Curtain and mosquito netting hang side by side under the eaves beam of a garden shelter. Design the track for half of a long side; the same part, turned end for end, must serve the other half.

Measure from the middle of the side. The post's face is at 1,580. The beam's flat underside has M6 nuts at 60, 546, 1,032 and 1,518, in one line. The curtain runs 20 mm outside that line and the netting 20 mm inside.

Both hang from plastic gliders: a flat head 20 long, 11.4 wide and 3.5 high, on a neck 4 wide. The first glider of each cloth goes in before the track is hung; centred 41 from the post, it must stay there when the cloth is pulled. The others must still be able to go in at the middle of the side, between the two hung tracks. A steel stop 23 wide then fills the gap there; its tongues, 17 wide and 3 thick, lie under the middle of each track and share the bolts at 60.

A hand pulls with 20 N at most. Damp air, dust, no grease. 20,000 a year. Headroom is short, so keep it shallow.

Two equal grooves with a flat web between them make one extrusion, so a single row of four bolts holds both cloths, and the track can be turned round for the other half. It is aluminium 6063-T6 with 1.2 mm walls, and only 6.5 mm deep.

Each groove is 12 wide and 4.1 high inside, which gives the glider's head 0.6 mm of play both ways. The slot below is 5 mm for the 4 mm neck. Paint, some 0.07 mm on each face, would take about 0.15 mm of that play and add drag, so the grooves are masked when the track is powder-coated.

Between the grooves the web is 25.6 mm wide, enough for the flange of an M6 bolt and a socket.

The track starts 12 mm from the middle, so the pair leaves a 24 mm gap for loading the 20 mm gliders. The 23 mm stop then shuts it, so that they can't run out. It ends 2 mm from the post, which closes the grooves.

A 2 mm hole crosses each groove 53 mm from the post. A spring pin there stops the first glider, slid in from the post's end, from following the cloth by more than 1 mm.

CAD program (CadQuery, mm):

```python
"""Long track."""

import cadquery as cq

RIDGE = 301  # half the ridge
OUT = 1394  # outer faces of the posts
BOLT_HOLE = 7
POST = 115
INNER = OUT - POST
BAR_WALL = 1.2
TRACK_H = 6.5
TRACK_BOLTS = 4
TRACK_END = 60
TRACK_GAP = 2  # from the post, which shuts the gliders in
GATE = 24
GROOVE_AT, GROOVE_W, GROOVE_SLOT = 20, 12, 5
GLIDER_L = 20
PIN = 2
PIN_L = 16
CLOTH_EDGE = 8
BAND_EYE = 33  # from the cloth's edge to its first eyelet
BAND_AT = CLOTH_EDGE + BAND_EYE
PIN_AT = BAND_AT + GLIDER_L / 2 + PIN  # a pin across each groove keeps the first glider, and the cloth's edge, at the post


def half(k):
    return 0 if k % 2 else RIDGE


def track_length(k):
    return half(k) + INNER - TRACK_GAP


def track_bolts(k):
    return [TRACK_END + (track_length(k) - 2 * TRACK_END) * n / (TRACK_BOLTS - 1) for n in range(TRACK_BOLTS)]


GROOVE_H = TRACK_H - 2 * BAR_WALL


def track_bar(length):
    section = cq.Workplane("YZ", origin=(GATE / 2, 0, 0))
    grooves = [(-GROOVE_AT, -TRACK_H / 2), (GROOVE_AT, -TRACK_H / 2)]
    slots = [(-GROOVE_AT, -TRACK_H), (GROOVE_AT, -TRACK_H)]
    web = section.center(0, -BAR_WALL / 2).rect(2 * GROOVE_AT, BAR_WALL).extrude(length)
    return (
        section.pushPoints(grooves)
        .rect(GROOVE_W + 2 * BAR_WALL, TRACK_H)
        .extrude(length)
        .edges("|X")
        .fillet(1)
        .union(web)
        .cut(section.pushPoints(grooves).rect(GROOVE_W, GROOVE_H).extrude(length))
        .cut(section.pushPoints(slots).rect(GROOVE_SLOT, TRACK_H).extrude(length))
    )


k = 0

track = (
    track_bar(track_length(k) - GATE / 2)
    .copyWorkplane(cq.Workplane("XY"))
    .pushPoints([(x, 0) for x in track_bolts(k)])
    .hole(BOLT_HOLE)
)

x, y = track_length(k) + TRACK_GAP - PIN_AT, GROOVE_AT + GROOVE_W / 2 + BAR_WALL
for way in (-1, 1):
    pin = cq.Workplane("XZ", origin=(x, way * y, -TRACK_H / 2)).circle(PIN / 2).extrude(way * PIN_L)
    track = track.cut(pin)

result = track
```
